To clean a ball carriage, the owner slides it off its steel rail onto a holder, which keeps the balls in place and the seals in shape. Design the holder. Heights count from the bed, widths from the centre plane.

1. It stands on the same bed, butted against the steel rail's end. That rail is 9 mm wide and 6.5 mm high, and its end is chamfered by 0.3 mm, at the grooves by 0.2 mm.
2. Balls of 2 mm run along both sides, centred 4.85 mm out and 4.5 mm up.
3. Beside each row is a 0.4 mm wire, centred 3.58 mm out, which must pass freely. On the steel rail its slot is 0.6 mm wide.
4. The carriage is 39.9 mm long and must fit on whole, from either end, without catching. Its seal lips are 0.07 mm tight on the steel rail's top, sides and grooves.
5. It carries no working load, but meets oil, grease and washing fluid.
6. One goes into every box: 50,000 a year, as cheap as possible.

With no load to carry, a moulding in PP does the job; it is cheap and stands oil and grease.

The section copies the steel rail, but top, sides and grooves are 0.05 mm under size. The balls then meet no step up on their way onto the holder, and on the way back the steel rail's chamfered end leads the carriage over the 0.05 mm. The wire slots are 0.7 mm wide for the same reason. At 51 mm long it holds the whole carriage and leaves 11 mm to grip.

A solid bar this thick would sink as it cools and spoil the grooves. Four pockets from below, 4.2 mm wide and 4.6 mm deep, leave 1.4 mm ribs between them and a roof of 1.85 mm.

The grooves are undercut from above, so two slides form them. The mould parts at half height, with the ends drafted both ways from there. The gate is on one end, off the running faces. Both top ends are chamfered by 0.4 mm to let the seals on. The seal lips, 0.07 mm tight on the steel rail, are still 0.02 mm tight on the holder's sides and grooves, and square ends there could catch them. So the ends of the sides have a chamfer of 0.3 mm and those of the grooves one of 0.2 mm, as on the steel rail. Both open sideways, so the slides form them too.

CAD program (FreeCAD, mm):

```python
"""Dummy rail."""

from math import radians, sin, sqrt, tan
import FreeCAD as App
import Part
from FreeCAD import Vector

RAIL_W = 9
RAIL_H = 6.5
RAIL_CHAMFER = 0.3
BALL_D = 2
RACE_Y, RACE_Z = 4.85, 4.5  # centre line of a loaded row
ARC_R = 0.55 * BALL_D  # flanks of the Gothic arch, as on the steel rail
ARC_OFFSET = (ARC_R - BALL_D / 2) / sqrt(2)  # contact at 45 degrees
SLOT_W, SLOT_Y = 0.6, 3.6  # wire slot in the rail: width, and centre of its round floor
GROOVE_LEAD = 0.2  # chamfer of the grooves' ends, as on the steel rail
DRAFT = 0.6  # degrees; the ends and pockets lean by twice this
DUMMY_L, DUMMY_CHAMFER = 51, 0.4
DUMMY_PLAY = 0.05  # under the rail's size on top, sides and grooves
DUMMY_H = RAIL_H - DUMMY_PLAY
DUMMY_PARTING, PIP_D, PIP_H = DUMMY_H / 2, 1.2, 0.1  # gate pip on one end
POCKETS, POCKET_W, POCKET_DEPTH, POCKET_ROUND, RIB_T = 4, 4.2, 4.6, 0.5, 1.4  # cored from below

X, Y, Z = Vector(1, 0, 0), Vector(0, 1, 0), Vector(0, 0, 1)
BAR_L = 2 * DUMMY_L  # the section is drawn overlong, then trimmed to the side view


def both_sides(shape):
    return [shape, shape.mirror(Vector(0, 0, 0), Y)]


def raceways(toward, stock=0):
    """Both Gothic arch grooves: toward is -1 for a rail's, as here, and 1 for the carriage's."""
    y = RACE_Y - toward * ARC_OFFSET
    lower, upper = [Part.makeCylinder(ARC_R - stock, BAR_L, Vector(-BAR_L / 2, y, z), X)
                    for z in (RACE_Z - ARC_OFFSET, RACE_Z + ARC_OFFSET)]
    return both_sides(lower.common(upper))


def slots(floor_y, width):
    """Round-bottomed, from the centre of each loaded row."""
    slot = Part.makeBox(BAR_L, RACE_Y - floor_y, width,
                        Vector(-BAR_L / 2, floor_y, RACE_Z - width / 2))
    floor = Part.makeCylinder(width / 2, BAR_L, Vector(-BAR_L / 2, floor_y, RACE_Z), X)
    return both_sides(slot.fuse(floor))


def rounded_rectangle(length, width, radius, z):
    x, y = length / 2 - radius, width / 2 - radius
    corners = [(x, y, 0), (-x, y, 90), (-x, -y, 180), (x, -y, 270)]
    arcs = [Part.makeCircle(radius, Vector(cx, cy, z), Z, angle, angle + 90)
            for cx, cy, angle in corners]
    edges = []
    for arc, following in zip(arcs, arcs[1:] + arcs[:1]):
        edges += [arc, Part.makeLine(arc.Vertexes[-1].Point, following.Vertexes[0].Point)]
    return Part.Wire(edges)


end, pitch = DUMMY_L / 2, (DUMMY_L - 2 * RIB_T) / POCKETS
lean = DUMMY_PARTING * sin(radians(2 * DRAFT))

# section
width = RAIL_W - 2 * DUMMY_PLAY
section = Part.makeBox(BAR_L, width, DUMMY_H, Vector(-BAR_L / 2, -width / 2, 0))
section = section.makeChamfer(RAIL_CHAMFER,
                              [e for e in section.Edges if e.BoundBox.XLength > DUMMY_L])
for groove in raceways(-1, -DUMMY_PLAY) + slots(SLOT_Y, SLOT_W + 2 * DUMMY_PLAY):
    section = section.cut(groove)

# side view, with the chamfer measured along the leaning end
flank = sqrt(lean ** 2 + DUMMY_PARTING ** 2)
half = [(end - lean, 0),
        (end, DUMMY_PARTING),
        (end - lean + DUMMY_CHAMFER * lean / flank,
         DUMMY_H - DUMMY_CHAMFER * DUMMY_PARTING / flank),
        (end - lean - DUMMY_CHAMFER, DUMMY_H)]
outline = half + [(-x, z) for x, z in reversed(half)]
points = [Vector(x, -RAIL_W, z) for x, z in outline]
side = Part.Face(Part.makePolygon(points + points[:1])).extrude(Vector(0, 2 * RAIL_W, 0))
dummy = section.common(side)

# chamfered ends of sides and grooves let the seal lips on; measured at the height of the balls
row_end = end - lean * (RACE_Z / DUMMY_PARTING - 1)
reach = row_end - RAIL_CHAMFER + width / 2  # of a square on its corner, which trims the sides' ends
corners = [Vector(x, y, -RAIL_H)
           for x, y in ((reach, 0), (0, reach), (-reach, 0), (0, -reach))]
plan = Part.Face(Part.makePolygon(corners + corners[:1])).extrude(Vector(0, 0, 3 * RAIL_H))
dummy = dummy.common(plan)
cone = Part.makeCone(BALL_D / 2, BALL_D, BALL_D / 2,
                     Vector(row_end - DUMMY_PLAY - GROOVE_LEAD, RACE_Y, RACE_Z), X)
for lead in both_sides(cone):
    dummy = dummy.cut(lead).cut(lead.mirror(Vector(0, 0, 0), X))

# gate pip
pip = Part.makeCylinder(PIP_D / 2, 2 * PIP_H, Vector(-end - PIP_H, 0, DUMMY_PARTING), X)
dummy = dummy.fuse(pip).removeSplitter()

# pockets
inset = POCKET_DEPTH * tan(radians(2 * DRAFT))
pocket = Part.makeLoft([
    rounded_rectangle(pitch - RIB_T, POCKET_W, RIB_T / 2, 0),
    rounded_rectangle(pitch - RIB_T - 2 * inset, POCKET_W - 2 * inset,
                      RIB_T / 2 - inset, POCKET_DEPTH),
], True, True)
pocket = pocket.makeFillet(POCKET_ROUND,
                           [e for e in pocket.Edges if e.BoundBox.ZMin > POCKET_DEPTH / 2])
for i in range(POCKETS):
    dummy = dummy.cut(pocket.translated(Vector((i - (POCKETS - 1) / 2) * pitch, 0, 0)))

result = dummy
Part.show(result)
```
